Rotor shaft of a servo motor, 3,000 rpm, 12,000 a year. z = 0 is the motor's flange face, z to the rear; all keys lie on one line. Sizes in mm.
- Reducer: 22 h6 from z = -40; key 6 x 25, middle at -24, 3.5 deep; M6 in the end.
- Lip seal for 28, lip at z = -1.5.
- Front bearing: bore 30, z = 9 to 25, with a circlip 30 x 1.5 ahead of it.
- Rotor core: bore 36, z = 39 to 99, with a 5 mm ring at each end; its tab is 4.94 wide and 2.2 deep.
- Brake hub: bore 30, z = 113.5 to 127.5; key 8 x 12, 4 deep.
- Rear bearing: bore 25, z = 157 to 172.
- Resolver: bore 17, z = 177 to 197; key 4 x 12, middle at 185.5, 2.5 deep. Then a 1 mm washer with a 4 x 1.5 tongue, and a 5 mm nut, M15 x 1.
- Loads: 17 N m; 490 N across at z = -20; 196 N along.

Everything behind the front bearing has to slide on from the rear, so the diameters fall that way: 36, 30, 25, 22, 17 and the M15 thread. A collar of 40, from z = 25 to 34, parts the front bearing from the first ring and gives both a shoulder.

C45 is turned from bar, its seal land is hardened, and the seats are ground between centres. At the output key a circle of 18.5 mm remains; 17 N m gives 14 MPa there.

The core's slot starts at z = 36, under the front ring, and has its full width before the core begins. At the rear it runs out over the hub's seat: its floor, at radius 15.5, lies above that seat's 15.0. The core's tab can thus enter from the end.

Bearing seats are 0.01 mm over size and the hub's 0.03, for press fits. Between hub and rear bearing the shaft is relieved to 29.5, so the hub slides freely until its seat.

Two details serve the seal and the grinder:
- The seal goes on from the front, over the step from 22 to 28. A 0.5 mm chamfer, as on the other corners, would start at 27 mm, about the lip's free bore, and could cut the lip. The land has a lead-in from 25.5 to 28 mm instead, at 30° to the axis and 2.2 mm long, with its edges rounded to 0.5 mm. With the rounding it ends at z = -3.7, 2.2 mm ahead of the lip.
- The grinder's points have 60°. In 90° centres they would bear on the edge of the M6 at the front and, without a pilot hole, on their tip at the rear. Both centres are therefore 60°: 9.6 mm across at the mouth of the M6, which keeps 10.9 mm of full thread, and 6.7 mm across at the rear, with a 3.15 mm pilot hole that ends 6 mm deep.

CAD program (CadQuery, mm):

```python
"""Shaft."""

import math
import cadquery as cq

LEAD_IN = 0.5
PITCH = {3: 0.5, 4: 0.7, 6: 1.0}
SEAT_GRIP = 0.01
SEAL = (28, 47, 7)  # DIN 3760 lip seal
FRONT_BEARING, FRONT_BEARING_AT = (30, 62, 16), 9  # 6206
FRONT_BEARING_END_AT = FRONT_BEARING_AT + FRONT_BEARING[2]
STACK_AT = 39
SHAFT_D, SHAFT_OUT = 22, 40  # 22 h6
SHOULDER_AT, SEAL_LAND_END_AT = -6, 5
SEAL_LEAD_D, SEAL_LEAD_ANGLE, SEAL_LEAD_EDGE = 25.5, 30, 0.5  # the lip slides up this cone: start, degrees to the axis, rounding
OUTPUT_KEY, OUTPUT_KEY_AT = (6, 6, 25, 3.5), -24  # DIN 6885 A: width, height, length, depth in the shaft
END_THREAD = 14  # M6
CENTRE_D, CENTRE_PILOT = (9.6, 6.7), (3.15, 6)  # centres, front and rear; the rear one's pilot hole, diameter and depth
SHAFT_CLIP = (28.6, 1.5)  # DIN 471 30 x 1.5
COLLAR_D, CORE_SEAT_D = 40, 36
TAB_WIDE, TAB_DEEP = 5, 2.5
BALANCE_THICK = 5
HUB_SEAT_D, HUB_AT, HUB_LONG, HUB_GRIP = 30, 113.5, 14, 0.03
HUB_KEY = (8, 7, 12, 4)  # DIN 6885 A
NECK_D = 29.5
REAR_BEARING, REAR_BEARING_AT = (25, 52, 15), 157  # 6205
SENSOR_SHOULDER_D = 22
RING_THREAD = 15
WASHER_KEY = (4, 1.5)
RESOLVER_KEY, RESOLVER_KEY_AT = (4, 4, 12, 2.5), 185.5  # DIN 6885 A
SHAFT_END_AT = 205
WAVE_GAP = 1.5
RESOLVER, RESOLVER_AT = (17, 52, 20), 177  # size 21


def slope(angle):
    return math.tan(math.radians(angle))


def turned(*points):
    """A solid of revolution about z, from its half section's (radius, z)."""
    return cq.Workplane("XZ").polyline(points).close().revolve(360, (0, 0, 0), (0, 1, 0))


def drill_depth(d, thread):
    """Depth of the tap drill's full diameter under a blind thread."""
    return thread + 3 * PITCH[d]


def tapped_hole(d, thread):
    """A blind tapped hole, from z = 0 down."""
    core, deep = (d - PITCH[d]) / 2, drill_depth(d, thread)
    return turned((0, 0), (d / 2, 0), (d / 2, -thread), (core, -thread), (core, -deep), (0, -deep - core * slope(20)))


REAR_SEAT_END_AT = REAR_BEARING_AT + REAR_BEARING[2] + WAVE_GAP
BALANCE_AT = STACK_AT - BALANCE_THICK
WASHER_AT = RESOLVER_AT + RESOLVER[2]
SHAFT_CLIP_AT = FRONT_BEARING_AT - SHAFT_CLIP[1]
SHAFT_STEPS = [
    (SHAFT_D, -SHAFT_OUT, SHOULDER_AT),
    (SEAL[0], SHOULDER_AT, SEAL_LAND_END_AT),
    (FRONT_BEARING[0] + SEAT_GRIP, SEAL_LAND_END_AT, FRONT_BEARING_END_AT),
    (COLLAR_D, FRONT_BEARING_END_AT, BALANCE_AT),
    (CORE_SEAT_D, BALANCE_AT, HUB_AT),
    (HUB_SEAT_D + HUB_GRIP, HUB_AT, HUB_AT + HUB_LONG + 1),
    (NECK_D, HUB_AT + HUB_LONG + 1, REAR_BEARING_AT),
    (REAR_BEARING[0] + SEAT_GRIP, REAR_BEARING_AT, REAR_SEAT_END_AT),
    (SENSOR_SHOULDER_D, REAR_SEAT_END_AT, RESOLVER_AT),
    (RESOLVER[0] - 0.02, RESOLVER_AT, WASHER_AT - 3),
    (RING_THREAD, WASHER_AT - 3, SHAFT_END_AT),
]
SHAFT_GROOVES = [(SHAFT_CLIP[0], SHAFT_CLIP_AT - 0.1, SHAFT_CLIP[1] + 0.1), (RING_THREAD - 1.6, WASHER_AT - 3, 2)]
KEYWAYS = [
    (OUTPUT_KEY[0], OUTPUT_KEY[3], SHAFT_D, OUTPUT_KEY_AT, OUTPUT_KEY[2]),
    (TAB_WIDE, TAB_DEEP, CORE_SEAT_D, (BALANCE_AT + 2 + HUB_AT + 3) / 2, HUB_AT + 3 - BALANCE_AT - 2),
    (HUB_KEY[0], HUB_KEY[3], HUB_SEAT_D, HUB_AT + HUB_LONG / 2, HUB_KEY[2]),
    (RESOLVER_KEY[0], RESOLVER_KEY[3], RESOLVER[0], RESOLVER_KEY_AT, RESOLVER_KEY[2]),
    (WASHER_KEY[0], WASHER_KEY[1] + 0.2, RING_THREAD, SHAFT_END_AT - 1.5, 2 * (SHAFT_END_AT - WASHER_AT) + 1),
]


def shaft_outline():
    """(radius, z) along the steps, with a lead-in on each free corner."""
    points, radii = [], [0, *(d / 2 for d, _, _ in SHAFT_STEPS), 0]
    for k, (_, z0, z1) in enumerate(SHAFT_STEPS):
        r = radii[k + 1]
        a, b = (LEAD_IN if step > 2.5 * LEAD_IN else max(step, 0) for step in (r - radii[k], r - radii[k + 2]))
        if z0 == SHOULDER_AT:  # the seal's lead-in
            start = SEAL_LEAD_D / 2
            points += [(start, z0), (r, z0 + (r - start) / slope(SEAL_LEAD_ANGLE))]
        else:
            points += [(r - a, z0), (r, z0 + a)] if a else [(r, z0)]
        points += [(r, z1 - b), (r - b, z1)] if b else [(r, z1)]
    return [p for p, q in zip(points, [None, *points]) if q is None or math.dist(p, q) > 1e-6]


part = turned((0, -SHAFT_OUT), *shaft_outline(), (0, SHAFT_END_AT))

# round both ends of the seal's lead-in cone
part = (
    part.edges("%CIRCLE")
    .filter(lambda e: e.radius() > SHAFT_D / 2 + 1 and e.Center().z < 0)
    .fillet(SEAL_LEAD_EDGE)
)

for d, z, wide in SHAFT_GROOVES:
    part = part.cut(cq.Workplane("XY", origin=(0, 0, z)).circle(d / 2 + 2).circle(d / 2).extrude(wide))

for wide, deep, d, z, long in KEYWAYS:
    floor = cq.Plane(origin=(d / 2 - deep, 0, z), xDir=(0, 0, 1), normal=(1, 0, 0))
    part = part.cut(cq.Workplane(floor).slot2D(long, wide).extrude(deep + 1))

part = part.cut(tapped_hole(6, END_THREAD).rotate((0, 0, 0), (1, 0, 0), 180).translate((0, 0, -SHAFT_OUT)))

# 60 degree centres; the M6 is the front one's pilot hole
for d, z, inward in zip(CENTRE_D, (-SHAFT_OUT, SHAFT_END_AT), (1, -1)):
    part = part.cut(turned((0, z), (d / 2, z), (0, z + inward * d / 2 / slope(30))))
part = part.cut(
    cq.Workplane("XY", origin=(0, 0, SHAFT_END_AT)).circle(CENTRE_PILOT[0] / 2).extrude(-CENTRE_PILOT[1])
)

result = part
```
